Inside a robot's connector box, the cable harness must be gripped before it starts to twist, so that no movement reaches the sockets. Please design the carrier for that grip.

Datum is the inner face of the steel connector plate. The plate has two M4 threads, 12 mm apart. The grip is a bought P-clip with a 15 mm wide, 2 mm thick tab, held by one M5 screw. That screw's axis lies 98 mm from the plate, midway between the two threads. The tab's seat is a plane square to the plate, 13 mm to one side of the threads' line and facing it. The 24 mm cable bundle runs square to the plate, its axis 14.5 mm off the seat and 24 mm sideways from the clip's screw. Along the threads' line, the bodies of two sockets leave the foot 13.5 mm from the middle on the bundle's side and 13 mm on the other. Across that line, the tips of the sockets' screws leave it 18 mm on the seat's side and 10 mm on the other.

Allow for a 100 N tug along the bundle. The box is dry. 300 a year.

An angle does it: a foot on the plate and a leg that reaches out to the clip. It is laser cut from 3 mm S235, bent once and zinc plated.

The foot points to the clip's side, so the bundle's axis lies only 1.5 mm off the extended line of the foot's screws. It is 24 mm to one side, though: a 100 N pull tips the foot about its far edge, 36 mm away, and puts some 180 N on the nearer screw, little for an M4. The leg sees the 100 N at 16 mm from its own middle: 1,600 N mm over (24 − 5) × 3²/6 = 28.5 mm³ at the clip's hole is 56 MPa. The 24 mm sideways add 2,400 N mm over 3 × (24³ − 5³)/(6 × 24) = 285 mm³, or 8 MPa, and the pull itself 2 MPa: 66 MPa in all, well under the steel's 235.

The leg is 108 mm long, which supports the clip's full 15 mm width. Its M5 hole is tapped, so no nut has to be held behind it. At 24 mm wide, the foot keeps 3.75 mm of metal outside its two 4.5 mm holes and stands 1 mm clear of the nearer socket. The bend is 3 mm inside, equal to the sheet, and ends 10 mm short of the screw centres. The leg's free corners are rounded by 4 mm, because cables lie beside them.

The part in build123d (millimetres):

```python
"""Harness tongue."""

from build123d import *

CLEAR = {3: 3.4, 4: 4.5, 5: 5.5, 6: 6.6, 8: 9, 10: 11, 12: 13.5}
CLIP_BOLT = 5
STRIP_T = 3
STRIP_CORNER = 4
TONGUE = dict(wide=24, foot=24, leg=108, bolt=4, bolts=[(16, -6), (16, 6)], clip=(0, 98))
WAYS = {"+X": (1, 0, 0), "-X": (-1, 0, 0), "+Y": (0, 1, 0), "-Y": (0, -1, 0), "+Z": (0, 0, 1), "-Z": (0, 0, -1)}
ACROSS = {"X": (0, 1, 0), "Y": (1, 0, 0), "Z": (1, 0, 0)}
MIDDLE = [(0, 0)]
BELOW = (Align.CENTER, Align.CENTER, Align.MAX)
CUT = Mode.SUBTRACT


def on(way, at, points=MIDDLE):
    """A place at each point of a face, its z looking out of the face."""
    k = "XYZ".index(way[1])
    return [Plane((*p[:k], at, *p[k:]), x_dir=ACROSS[way[1]], z_dir=WAYS[way]).location for p in points]


def bore(way, at, d, depth, points=MIDDLE):
    with Locations(*on(way, at, points)):
        Cylinder(d / 2, depth, align=BELOW, mode=CUT)


def near_to(shapes, *point):
    return min(shapes, key=lambda s: (s.center() - Vector(*point)).length)


def angle_strip(wide, foot, leg, bolt, bolts, clip):
    """Carries a harness clip; its foot lies on z = 0 and points along x."""
    t = STRIP_T
    with BuildPart() as part:
        with BuildSketch(Plane.XZ) as side:
            Polygon((0, 0), (foot, 0), (foot, t), (t, t), (t, leg), (0, leg), align=None)
            fillet(near_to(side.vertices(), 0, 0), 2 * t)
            fillet(near_to(side.vertices(), t, t), t)
        extrude(amount=wide / 2, both=True)
        fillet(part.edges().filter_by(Axis.X).group_by(Axis.Z)[-1], STRIP_CORNER)
        bore("+Z", t, CLEAR[bolt], t, bolts)
        bore("+X", t, CLIP_BOLT, t, [clip])
    return part.part


result = angle_strip(**TONGUE)
```
